- Job: passes the opening spring's pull to the main shaft of a vacuum circuit breaker.
- Shaft: 30 mm diameter, swings 40°, from 20° above level to 20° below.
- Spring: hooks on a pin with a 12 mm shank, 34 mm from the shaft's axis. The other end is anchored 32 mm in front of the axis and 223 mm above it.
- Pull: 17 N/mm, stretched 34 mm open and 58 mm closed, so 580 to 990 N.
- Room along the shaft: the spring is 28 mm across. From its centreline, the coils reach 14 mm and a bearing housing begins at 28 mm.
- The pin overhangs to the spring's centreline and must stay tight for 10,000 operations.
- Quantity: 1,200 a year.

The spring hangs beside the arm, so its pin is a cantilever and wants to rock in its hole. That decides the thickness. With 10 mm plate, the spring's centreline is 21 mm from the middle of the seat, and 990 N presses the hole's edges with about 110 MPa. In 6 mm plate it would be about 270 MPa, too near the yield of S355 for a press fit that has to last.

10 mm also suits the room: 2 mm stay free to the spring's coils and 2 mm to the bearing housing.

The arm is laser cut, its hole is reamed to 12 mm for the pressed pin, and it is welded to the shaft and zinc plated with it. The outline wraps a 25 mm radius round the shaft and 13 mm round the pin, which leaves 10 and 7 mm of steel beside the holes.

As the arm swings equally above and below level, the spring keeps a 32 mm lever at both ends: 19 N m open, 32 N m closed.

The part in CadQuery (millimetres):

```python
"""Spring arm, along y from the shaft's axis. Its face toward the spring is x = 0, 16 mm from the spring's centreline."""

import math
import cadquery as cq

MAIN_D = 30
HUB_R = 21
OPENING_R = 34
OPENING_T = 10
SPRING_PIN_D = 14
SIDE = "YZ"


def polar(radius, angle, centre=(0, 0)):
    return (centre[0] + radius * math.cos(math.radians(angle)), centre[1] + radius * math.sin(math.radians(angle)))


reach = OPENING_R
tip = 13
hole = SPRING_PIN_D - 2
thickness = OPENING_T
hub = HUB_R + 4
lean = math.degrees(math.acos((hub - tip) / reach))

arm = (
    cq.Workplane(SIDE)
    .moveTo(*polar(hub, lean))
    .threePointArc((-hub, 0), polar(hub, -lean))
    .lineTo(*polar(tip, -lean, (reach, 0)))
    .threePointArc((reach + tip, 0), polar(tip, lean, (reach, 0)))
    .close()
    .moveTo(0, 0)
    .circle((MAIN_D + 0.1) / 2)
    .moveTo(reach, 0)
    .circle(hole / 2)
    .extrude(thickness)
)

result = arm
```
